A control surface at the trailing edge of a drone's wing, moving 25 degrees each way. At 25 m/s and full throw it takes 0.06 N m.

Datum: the hinge line at the horn, x along the line, z forward.
- The wing's opening runs from x = -110 to 206 at the hinge line, its ends 10 degrees off square. The wing's edge stands 0.5 mm ahead of the hinge line.
- The surface continues the wing: about 13 mm thick at the hinge line near the horn and 3 mm at the trailing edge, which lies 49 mm behind the hinge at the inner end and 35 mm at the outer.
- Three hinge points with 3 mm shanks, 12 long, at x = -80, 40 and 165.
- A horn and its backing plate, each 13 x 20 mm, lie on opposite faces, centred 21 mm behind the hinge line. Two 4.6 mm sleeves, 4.4 long, join them at (-3.5, -15) and (3.5, -27).

Outdoor use; 100 pieces a year.

At 0.06 N m the surface is lightly loaded, and it is too thin to be worth hollowing. I make it solid, in moulded polyurethane foam.

Its nose starts 0.5 mm behind the hinge line and is bevelled 26 degrees to both sides, one more than the throw, so it doesn't touch the wing at full deflection.

The wing's section tapers here, and horn and plate would rock on it. Two flat seats, 5 mm apart, give them parallel faces, with 0.3 mm of play round their outlines. The sleeves pass through 5.2 mm holes. They are 0.6 mm shorter than the foam between the seats is thick, so horn and plate squeeze it before they meet on them.

The hinge holes are drilled after moulding, since they run forward and aft, across the draw. They are 3.1 mm wide and reach 13 mm behind the hinge line, which is 12.5 mm into the nose, and a countersunk mouth makes room for the hinge's knuckle.

CAD program (FreeCAD, mm):

```python
"""Elevon right, drawn where it lies in the wing panel: the hinge line at the horn is at (455, 0, 172.6), and runs outward 10 degrees aft of x."""

import math
import FreeCAD as App
import Part
from FreeCAD import Vector

ROOT = 161  # seam between centre section and panel
SEAM = 0.3  # joint round an inlay or lid
TRAILING = 3  # thickness of every trailing edge
REFLEX = 0.8  # share of the chord at which the mean line crosses the chord
PANEL_ROWS = [(x, lead, trail, 0.11, 0.15) for x, lead, trail in (
    (ROOT - 3, 390, 149.3), (192, 385, 146), (225, 387, 146), (262, 392, 148), (296, 393, 148), (335, 384, 144), (400, 356, 135.5),
    (480, 320.5, 125), (560, 285, 114.5), (640, 247, 104), (680, 224, 99.5), (706, 204, 97), (726, 181, 95), (739, 160, 93.5),
    (747, 135, 92.7), (751, 108, 92.2))]
PANEL_SECTIONS = 34
HINGE_X, HINGE_Z, HINGE_SWEEP = 455, 172.6, 10  # the hinge line where the horn stands
ELEVON_X = (349, 656)
HINGE_GAP, ELEVON_THROW = 0.5, 25
HINGE_STATIONS = (-80, 40, 165)  # along the hinge line from the horn
HINGE_D = 3
HINGE_LEG = 12
HINGE_HOLE, HINGE_DEEP, HINGE_SINK = HINGE_D + 0.1, HINGE_LEG + 1, 6
HORN_AFT = 21
HORN_W = 13
HORN_L = 20
HORN_SEAT = 2.5
SLEEVE_D = 4.6
HORN_SCREWS = ((-3.5, -HORN_AFT + 6), (3.5, -HORN_AFT - 6))


def closed(half):
    """An outline from its right half."""
    return [*half, *((-x, z) for x, z in reversed(half))]


def faired(rows, count):
    """Rows at even steps, on curves that pass through the given ones and never overshoot them."""
    steps = [math.dist(a[:2], b[:2]) for a, b in zip(rows, rows[1:])]
    rates = [[(v - u) / h for u, v in zip(a, b)] for a, b, h in zip(rows, rows[1:], steps)]
    slopes = [rates[0], *([2 * p * q / (p + q) if p * q > 0 else 0 for p, q in zip(a, b)] for a, b in zip(rates, rates[1:])), rates[-1]]
    out = []
    for i in range(count - 1):
        s, k = i * sum(steps) / (count - 1), 0
        while s > steps[k]:
            s, k = s - steps[k], k + 1
        t, h = s / steps[k], steps[k]
        out.append([(1 + 2 * t) * (1 - t) ** 2 * a + t * (1 - t) ** 2 * h * p + t * t * (3 - 2 * t) * b + t * t * (t - 1) * h * q
                    for a, b, p, q in zip(rows[k], rows[k + 1], slopes[k], slopes[k + 1])])
    return [*out, rows[-1]]


def half_thickness(s, chord, ratio):
    """NACA four-digit thickness at the share s of the chord, opened to a blunt trailing edge."""
    return 5 * ratio * chord * (0.2969 * s ** 0.5 - 0.126 * s - 0.3516 * s ** 2 + 0.2843 * s ** 3 - 0.1036 * s ** 4) + TRAILING / 2 * s ** 0.5


def foil(lead, trail, ratio, camber=0):
    """(height, z) round an aerofoil: from the trailing edge over the back to the nose, and back along the belly."""
    chord, shares = lead - trail, [(k / 12) ** 2 for k in range(13)]
    stations = [(s, 1) for s in reversed(shares)] + [(s, -1) for s in shares[1:]]
    return [(camber * chord * s * (1 - s) * (REFLEX - s) + side * half_thickness(s, chord, ratio), lead - s * chord) for s, side in stations]


def foil_wire(points):
    curve = Part.BSplineCurve()
    curve.interpolate(Points=points, Parameters=[float(k) for k in range(len(points))])
    return Part.Wire([curve.toShape(), Part.LineSegment(points[-1], points[0]).toShape()])


def wing_body(rows, count):
    wires = [foil_wire([Vector(x, y, z) for y, z in foil(*section)]) for x, *section in faired(rows, count)]
    return Part.makeLoft(wires, True, False, False, 8)


def hinge_place(shape):
    """Place a shape drawn with its origin on the hinge line at the horn, x along that line, z forward."""
    place = App.Placement(Vector(HINGE_X, 0, HINGE_Z), App.Rotation(Vector(0, 1, 0), HINGE_SWEEP))
    return shape.transformed(place.toMatrix())


def hinge_holes():
    """Countersunk blind holes for the hinges, aft into the elevon."""
    r, depth = HINGE_HOLE / 2, HINGE_DEEP
    mouth = HINGE_SINK / 2 + HINGE_GAP
    sink = mouth - r
    aft = Vector(0, 0, -1)
    holes = []
    for x in HINGE_STATIONS:
        hole = Part.makeCone(mouth, r, sink, Vector(x, 0, 0), aft).multiFuse([
            Part.makeCylinder(r, depth - sink, Vector(x, 0, -sink), aft),
            Part.makeCone(r, 0, r / math.tan(math.radians(59)), Vector(x, 0, -depth), aft)])
        holes.append(hinge_place(hole))
    return holes


def elevon_span():
    return Part.makeBox(ELEVON_X[1] - ELEVON_X[0], 60, 250, Vector(ELEVON_X[0], -30, 0))


def horn_seat(way):
    width, length = HORN_W + 2 * SEAM, HORN_L + 2 * SEAM
    low = HORN_SEAT if way > 0 else -HORN_SEAT - 8
    seat = Part.makeBox(width, 8, length, Vector(-width / 2, low, -HORN_AFT - length / 2))
    return hinge_place(seat.makeFillet(3, [e for e in seat.Edges if e.BoundBox.YLength > 7]))


def elevon_blank():
    """The right elevon, its nose bevelled both ways for the throw."""
    back = HINGE_GAP + 9 * math.tan(math.radians(ELEVON_THROW + 1))
    outline = [Vector(-300, y, z) for y, z in closed([(1, -HINGE_GAP), (10, -back), (10, -90)])]
    nose = Part.Face(Part.makePolygon(outline + outline[:1])).extrude(Vector(600, 0, 0))
    blank = hinge_place(nose).common(elevon_span())
    blank = blank.common(wing_body(PANEL_ROWS, PANEL_SECTIONS))
    for way in (1, -1):  # flat seats for the horn and its plate
        blank = blank.cut(horn_seat(way))
    return blank


def horn_holes():
    return [hinge_place(Part.makeCylinder(SLEEVE_D / 2 + SEAM, 20, Vector(x, -10, z), Vector(0, 1, 0))) for x, z in HORN_SCREWS]


elevon = elevon_blank()
for hole in horn_holes() + hinge_holes():
    elevon = elevon.cut(hole)

result = elevon
Part.show(result)
```
